Between a quadcopter's rotor shaft and its propeller sits this small coupling; with two per aircraft, 400,000 are needed a year. Heights are from the underside of the arm. The steel shaft ends 17.3 mm up, with a tip of 1.3 mm diameter that has a 0.25 mm chamfer at its end and is knurled from 13.9 to 16.9 mm. Around it the arm has a round well, 4.2 mm across, with its floor at 13.1 mm. The propeller's hub must sit at 19.3 mm; it is 1.4 mm thick, and its bore is 3.5 mm round with two flats 2.9 mm apart. A top plate sits at 22.4 mm, and a central 1.4 mm thread-forming screw through it reaches down to 19.4 mm. The part passes on 3.4 N mm of torque and 0.43 N of lift at 9,300 rpm, and must stay on when a propeller is changed.

The torque is small: on flats with edges 1.9 mm apart it makes 3.4/1.9 = 1.8 N each. What matters is the grip on the shaft, and a thread that survives changes of propeller. I mould it in acetal, which is tough enough to take both a press fit and a formed thread.

The foot starts at 13.6 mm, 0.5 mm above the well's floor, and widens from 3.6 to 3.8 mm at the shoulder that carries the hub. Its bore is 1.26 mm, 0.04 mm under the shaft's tip, so the knurl bites. It is 3.7 mm deep, which takes in the whole length of the knurl. Its end does not set the hub's height: the step to the 1.1 mm hole above is only 0.08 mm wide, and the shaft's chamfer would let the part sink 0.15 mm too low before the two touched. So the press's ram needs a 1 mm pin that reaches 5.1 mm down the hole from the part's top and stops on the shaft's end.

Above the shoulder a spigot, 3.4 mm round with flats 2.8 mm apart, drives the hub. Its tapered top leads the hub on. A 1.1 mm hole runs on through it for the screw, which enters it by 3 mm and ends 2.1 mm short of the shaft.

The part in build123d (millimetres):

```python
"""Rear stem."""

from collections import namedtuple
from math import radians, tan
from build123d import *

DRAFT = 1.0
PIN_DRAFT = 0.7  # on the spigot
LEAD_IN, RAMP = 0.35, 30  # height of the lead-ins on the spigot's top and in the bore's mouth; the spigot's taper there, in degrees
PILOT_D = 1.1
Arm = namedtuple("Arm", "hinge floor heading hand reach offset step top keel lift lean skew spokes fold brace window")
REAR = Arm(hinge=(17.0, 44.6), floor=5.2, heading=32, hand=-1, reach=69.3, offset=3.9,
           step=50.5, top=9.4, keel=1.1, lift=1.3, lean=7, skew=30, spokes=50, fold=120.5, brace=9.0, window=6.8)
SHAFT_Z = 1.8
SHAFT_L = 15.5
PRESS = 0.04
SHAFT_TIP_D = 1.3
STEM_D = 3.8
STEM_Z = 13.6
HUB_Z = 18.0
SPIGOT_D, SPIGOT_FLATS, SPIGOT_Z = 3.4, 2.8, 21.1  # the stem's top drives the hub by two flats, and the plate is screwed down on it


def slope(angle):
    return tan(radians(angle))


def rectangle(x0, x1, y0, y1):
    return [(x0, y0), (x1, y0), (x1, y1), (x0, y1)]


def outline(points):
    """A closed wire. A point of four numbers is reached by an arc through the last two."""
    return Wire([Edge.make_three_point_arc(a[:2], b[2:], b[:2]) if len(b) == 4 else Edge.make_line(a[:2], b)
                 for a, b in zip(points, points[1:] + points[:1])])


def inset(wire, by):
    return wire.offset_2d(-by, kind=Kind.INTERSECTION) if by else wire


def prism(points, z0, z1, draft=0.0, less=0.0, on=Plane.XY):
    """The outline, less a margin, drawn from z0 to z1; it narrows on the way by the draft."""
    wire = points if isinstance(points, Wire) else outline(list(points))
    start = Pos(0, 0, z0) * inset(wire, less)
    if not draft:
        return on.location * Solid.extrude(Face(start), (0, 0, z1 - z0))
    return on.location * Solid.make_loft([start, Pos(0, 0, z1) * inset(wire, less + abs(z1 - z0) * slope(draft))], ruled=True)


def block(x0, x1, y0, y1, z0, z1, draft=0.0):
    return prism(rectangle(*sorted((x0, x1)), *sorted((y0, y1))), z0, z1, draft)


def peg(at, d, z0, z1, draft=0.0):
    """An upright round of diameter d at z0."""
    plane = Plane((*at, z0), z_dir=(0, 0, 1 if z1 > z0 else -1))
    return Solid.make_cone(d / 2, d / 2 - abs(z1 - z0) * slope(draft), abs(z1 - z0),
                           plane) if draft else Solid.make_cylinder(d / 2, abs(z1 - z0), plane)


def mouth(at, d, z, way, lead=LEAD_IN):
    """The lead-in of a bore of diameter d that starts at z and runs up (1) or down (-1)."""
    return Solid.make_cone(d / 2 + lead, d / 2 - lead / 2, 1.5 * lead, Plane((*at, z), z_dir=(0, 0, way)))


def spigot(z0, z1, play=0.0, draft=0.0):
    half = (SPIGOT_FLATS + play) / 2
    return peg((0, 0), SPIGOT_D + play, z0, z1, draft) & block(-SPIGOT_D, SPIGOT_D, -half, half, z0, z1, draft)


lift = REAR.lift

shoulder, top = HUB_Z + lift, SPIGOT_Z + lift
with BuildPart() as part:
    add([peg((0, 0), STEM_D, shoulder, STEM_Z, DRAFT), spigot(shoulder, top - LEAD_IN, draft=PIN_DRAFT)])
    extrude(part.faces().sort_by(Axis.Z)[-1], amount=LEAD_IN, taper=RAMP)
    add([peg((0, 0), SHAFT_TIP_D - PRESS, STEM_Z, SHAFT_Z + SHAFT_L), peg((0, 0), PILOT_D, STEM_Z, top),
         mouth((0, 0), SHAFT_TIP_D - PRESS, STEM_Z, 1)], mode=Mode.SUBTRACT)

result = part.part
```
